- Removable rear cover of a robot's wrist joint, over its circuit board and plugs.
- Datum: the point where the seam crosses the joint's axis; z runs to the rear.
- Housing: tube 78 mm outside and 70 mm inside, cut at 20°, highest toward 0°. A foam gasket on its edge must be held at 1.35 mm.
- Three M3 pillars end at z = 33.5, at radius 32, 60°, 180° and 300°.
- Leads inside reach z = 39.3.
- A coloured disc, 53 mm across and 1.6 mm thick, with a 30 mm centre sunk 1.5 mm, is to lie flush in the rear face.
- Load: the gasket's push and light knocks. Wash-down, 0 to 40 °C.
- Tooling: two-part tools without slides.
- 800 a year.

At 800 a year a simple mould pays its way, and PC-ABS takes knocks well. All features draw along the axis, so the tool needs no slides: the skirt has a little over 1° of draft, and the bosses and ribs taper too.

The domed top is 2.2 mm thick and rises to z = 43.9. Its underside is lowest at the sunk centre, at z = 40, which still clears the leads. The skirt is 2.8 mm thick, for a broader seat on the foam. Six thin ribs reach past the seam and centre the cap loosely in the housing, with 0.5 to 0.9 mm of play on each side.

Plastic creeps under a screw, so each boss has a hole for a headed metal limiter 2.5 mm long through a floor of 2.4 mm. The screw then clamps metal on the pillar, and the cap feels only the gasket. The screw heads sit in 6.2 mm recesses. A shallow seat, 53.3 mm across, follows the disc's sunk centre and leaves it flush.

The part in CadQuery (millimetres):

```python
"""Small cap. z starts at the housing's output face, so the brief's datum lies at z = 84 here."""

import math
import cadquery as cq

SLIP = 0.04
SEAM_SLANT = 20  # of the cap's seam
GASKET_SEATED = 1.35
DISC_THICK, DISH_DEPTH, DISH_SLOPE = 1.6, 1.5, 3.5
CAP_BOSS_DROP, CAP_BOSS_FLOOR, CAP_BOSS_D, CAP_RECESS_D = 12.4, 2.4, 9.6, 6.2
LIMITER_SHANK = (4.5, 2.5)
CAP_SKIRT = 0.6  # the skirt is so much thicker than the top, for a broad seat on the gasket
RIB_ANGLES = (15, 90, 160, 200, 270, 345)  # ribs that centre a cap in its housing

# outside: z runs from the housing's output face to its cap, x along the branch
RADIUS, FRONT, REAR = 39, 57, 73
SEAM, WALL = 27, 4
CROWN, CAP_CORNER = 4.5, 8
CAP_TOP_R, CAP_WALL, DISC_R, DISH_R, CAP_SCREW_R = 37, 2.2, 26.5, 15, 32
CAP_SCREW_ANGLES = (60, 180, 300)
LENGTH = FRONT + REAR
Z_CAP_BOSS = LENGTH - CAP_BOSS_DROP
SLANT = math.tan(math.radians(SEAM_SLANT))


def way(angle):
    """A direction in the xz plane, from +x toward +z."""
    return math.cos(math.radians(angle)), 0, math.sin(math.radians(angle))


def turn(points, origin=(0, 0, 0)):
    """Revolves an outline (r, z) about the z axis through origin."""
    return cq.Workplane("XZ", origin=origin).polyline(points).close().revolve(360, (0, 0, 0), (0, 1, 0))


def around(shape, angle):
    return shape.rotate((0, 0, 0), (0, 0, 1), angle)


def crown(r, drop=0):
    """A point of the cap's domed top, or so far under it."""
    return r, LENGTH - CROWN * (r / RADIUS) ** 2 - drop


def cap_body(inset=0, skirt=0):
    """The cap as a solid, square at the bottom; with inset, what lies so far inside its outer face, and by skirt more at the side."""
    rise = (RADIUS + 4) * SLANT
    foot = (RADIUS + 0.9 - inset - skirt, FRONT + SEAM - rise - 6)
    waist = (RADIUS + 0.05 - inset - skirt, FRONT + SEAM + rise + 1)
    corner = crown(CAP_TOP_R - 0.5 - inset, inset)

    # the top, with the sunk centre
    drop = DISC_THICK + inset
    dish = DISH_R + 0.4 + inset / 5
    edge = crown(dish, drop)
    floor = edge[1] - DISH_DEPTH
    seat = crown(DISC_R + 0.15 + inset / 3, drop)
    step = crown(seat[0] + 0.05 + inset / 2, inset)

    outline = (
        cq.Workplane("XY")
        .moveTo(0, foot[1])
        .lineTo(*foot)
        .lineTo(*waist)
        .tangentArcPoint(corner, relative=False)
        .threePointArc(crown((step[0] + corner[0]) / 2, inset), step)
        .lineTo(*seat)
        .threePointArc(crown((dish + seat[0]) / 2, drop), edge)
        .lineTo(dish - DISH_SLOPE, floor)
        .lineTo(0, floor)
        .close()
    )
    profile = (
        cq.Sketch()
        .face(outline.val())
        .vertices(cq.selectors.NearestToPointSelector((corner[0], corner[1], 0)))
        .fillet(CAP_CORNER - inset)
        .reset()
    )
    return cq.Workplane("XZ").placeSketch(profile).revolve(360, (0, 0, 0), (0, 1, 0))


def cap_screw_pin():
    """Recess for a cap screw and hole for its limiter, with draft, from the underside of the boss."""
    hole = (LIMITER_SHANK[0] + SLIP) / 2
    return turn(
        [(0, 0), (hole, 0), (hole + 0.05, CAP_BOSS_FLOOR), (CAP_RECESS_D / 2, CAP_BOSS_FLOOR),
         (CAP_RECESS_D / 2 + 0.2, CAP_BOSS_DROP), (0, CAP_BOSS_DROP)],
        origin=(CAP_SCREW_R, 0, Z_CAP_BOSS),
    )


def cap():
    mouth = RADIUS - WALL - 0.3

    # screw bosses and centring ribs
    boss = (
        cq.Workplane("XY", origin=(CAP_SCREW_R + 4, 0, Z_CAP_BOSS))
        .slot2D(8 + CAP_BOSS_D, CAP_BOSS_D)
        .workplane(offset=CAP_BOSS_DROP)
        .slot2D(8 + CAP_BOSS_D + 0.5, CAP_BOSS_D + 0.5)
        .loft()
    )
    inside = cq.Workplane("XY")
    for angle in CAP_SCREW_ANGLES:
        inside = inside.union(around(boss, angle))
    for angle in RIB_ANGLES:
        tip = FRONT + SEAM + mouth * math.cos(math.radians(angle)) * SLANT - 4
        height = LENGTH - tip
        rib = (
            cq.Workplane("XY", origin=(mouth - 2.2 + 6, 0, tip))
            .rect(12, 1)
            .workplane(offset=height)
            .center(-height / 100, 0)
            .rect(12, 1 + height / 50)
            .loft()
        )
        inside = inside.union(around(rib, angle))
    inside = inside.intersect(cap_body(CAP_WALL / 2))

    # all under the seam but the tips of the ribs
    seam_plane = cq.Plane(origin=(0, 0, FRONT + SEAM), xDir=way(SEAM_SLANT), normal=way(SEAM_SLANT + 90))
    under_seam = cq.Workplane(seam_plane).workplane(offset=GASKET_SEATED).rect(200, 200).extrude(-200)
    rim_cut = turn(
        [(mouth - 0.9, FRONT - 10), (RADIUS + 5, FRONT - 10), (RADIUS + 5, LENGTH), (mouth + 0.2, LENGTH)]
    ).intersect(under_seam)

    part = cap_body().cut(cap_body(CAP_WALL, CAP_SKIRT)).union(inside).cut(rim_cut)
    pin = cap_screw_pin()
    for angle in CAP_SCREW_ANGLES:
        part = part.cut(around(pin, angle))
    return part


result = cap()
```
